On the lower end of a desk robot's neck tube sits the gear that turns the head; it must also keep the head from lifting off and end a twist by hand. With heights from the tube's end, the tube is 19.4 mm outside and 16.6 mm inside, with slits 2 mm wide and 4 mm high at 0° and 180°, and a pilot hole for a 2.2 mm tapping screw at 135°, 2.3 mm up; the pinion has 10 teeth of module 1.25, 19.06 mm away near 0°, turns the head at half its speed and pushes with 25 N. A fixed collar above, 23.4 mm across with a 20.3 mm bore, starts at 4.9 mm, and two ribs on it reach out to a radius of 13.75 mm, with flat faces that stop a 6.2 mm wide lug at 50° either side of 135°; 100 are needed a year.

Half speed means 20 teeth, 27.5 mm over the tips. I print the gear flat in solid PLA, so that the teeth bend within the layers. On a 4 mm face, with a Lewis factor of 0.32, 25 N gives 25 / (4 × 1.25 × 0.32) = 16 MPa, against about 50.

Two keys, 1.8 mm wide and 4 mm high, enter the tube's slits and carry the torque. At 25 × 0.0127 = 0.32 N m each takes about 18 N, or 18 / 7.2 = 2.5 MPa in shear. They also stop the gear upward, at the slits' ends.

A hub of 21.8 mm rises to 4.6 mm, 0.3 mm below the collar. If someone lifts the head, the hub meets the collar.

The lug stands at 135°, on two teeth that never reach the pinion, and rises to 7.6 mm outside the collar. Its foot also gives the radial screw a solid seat, and the screw holds the gear on the tube.

CAD program (CadQuery, mm):

```python
"""Gear ring. Its keys carry the torque and stop it upward, a screw through its lug holds it on the tube, and its hub under the collar keeps the head on."""

import math
import cadquery as cq

play = 0.3
push_fit = 0.2
tube_d = 20
tube_bore = 16.6
module = 1.25
ring_teeth = 20
backlash = 0.2
ring_t = 4
key_w = 1.8
ring_seat_d = 19.4
ring_hub_d = 21.8
ring_hub = 0.6
ring_boss_w = 4.6
stop_angle = 135
stop_w = 6.2
stop_h = 3.6
ring_r = module * (ring_teeth / 2 + 1)
ring_screw = cq.Location((0, 0, 0), (0, 0, 1), stop_angle) * cq.Location((ring_r, 0, ring_boss_w / 2), (0, 1, 0), 90)  # on the ring; its z points outward
collar_d = 23.4
m2_hole = 2.4


def gear(teeth, thickness, shift=0.0):
    """Involute teeth with a pressure angle of 20 degrees; one lies on +x."""
    pressure = math.radians(20)
    pitch_r = module * teeth / 2
    base_r, tip_r, root_r = pitch_r * math.cos(pressure), pitch_r + module * (1 + shift), pitch_r - module * (1.25 - shift)
    half = (module * (math.pi / 2 + 2 * shift * math.tan(pressure)) - backlash / 2) / (2 * pitch_r) + math.tan(pressure) - pressure

    def flank(r, side):
        roll = math.acos(min(base_r / r, 1))
        angle = side * (half - math.tan(roll) + roll)
        return r * math.cos(angle), r * math.sin(angle)

    radii = [base_r + (tip_r - base_r) * k / 5 for k in range(6)]
    tooth = (
        cq.Workplane("XY")
        .moveTo(*flank(root_r - 0.5, 1))
        .lineTo(*flank(base_r, 1))
        .spline([flank(r, 1) for r in radii[1:]], includeCurrent=True)
        .threePointArc((tip_r, 0), flank(tip_r, -1))
        .spline([flank(r, -1) for r in radii[-2::-1]], includeCurrent=True)
        .lineTo(*flank(root_r - 0.5, -1))
        .close()
        .extrude(thickness)
    )
    body = cq.Workplane("XY").circle(root_r).extrude(thickness)
    for k in range(teeth):
        body = body.union(tooth.rotate((0, 0, 0), (0, 0, 1), 360 * k / teeth))
    return body


bore_r, top = (ring_seat_d + push_fit) / 2, ring_t + ring_hub
hub = cq.Workplane("XY").circle(ring_hub_d / 2).extrude(top)

# the lug stands on two teeth that never reach the pinion
lug = (
    cq.Workplane("XY")
    .center((bore_r + ring_r) / 2, 0)
    .rect(ring_r - bore_r, stop_w)
    .extrude(ring_t + stop_h)
    .rotate((0, 0, 0), (0, 0, 1), stop_angle)
    .cut(cq.Workplane("XY", origin=(0, 0, top)).circle(collar_d / 2 + play).extrude(stop_h))
)

keys = (
    cq.Workplane("XY")
    .pushPoints([(-tube_d / 2, 0), (tube_d / 2, 0)])
    .rect(tube_d - tube_bore, key_w)
    .extrude(ring_t)
)
bore = cq.Workplane("XY").circle(bore_r).extrude(ring_t).cut(keys)
seat = (
    cq.Workplane("XZ")
    .polyline([(0, ring_t), (bore_r, ring_t), (bore_r, top - play), (bore_r + play, top), (0, top)])
    .close()
    .revolve(360, (0, 0), (0, 1))
)
screw_hole = cq.Workplane(cq.Plane(ring_screw)).circle(m2_hole / 2).extrude(-ring_r / 2)

result = (
    gear(ring_teeth, ring_t)
    .union(hub)
    .union(lug)
    .cut(bore)
    .cut(seat)
    .cut(screw_hole)
)
```
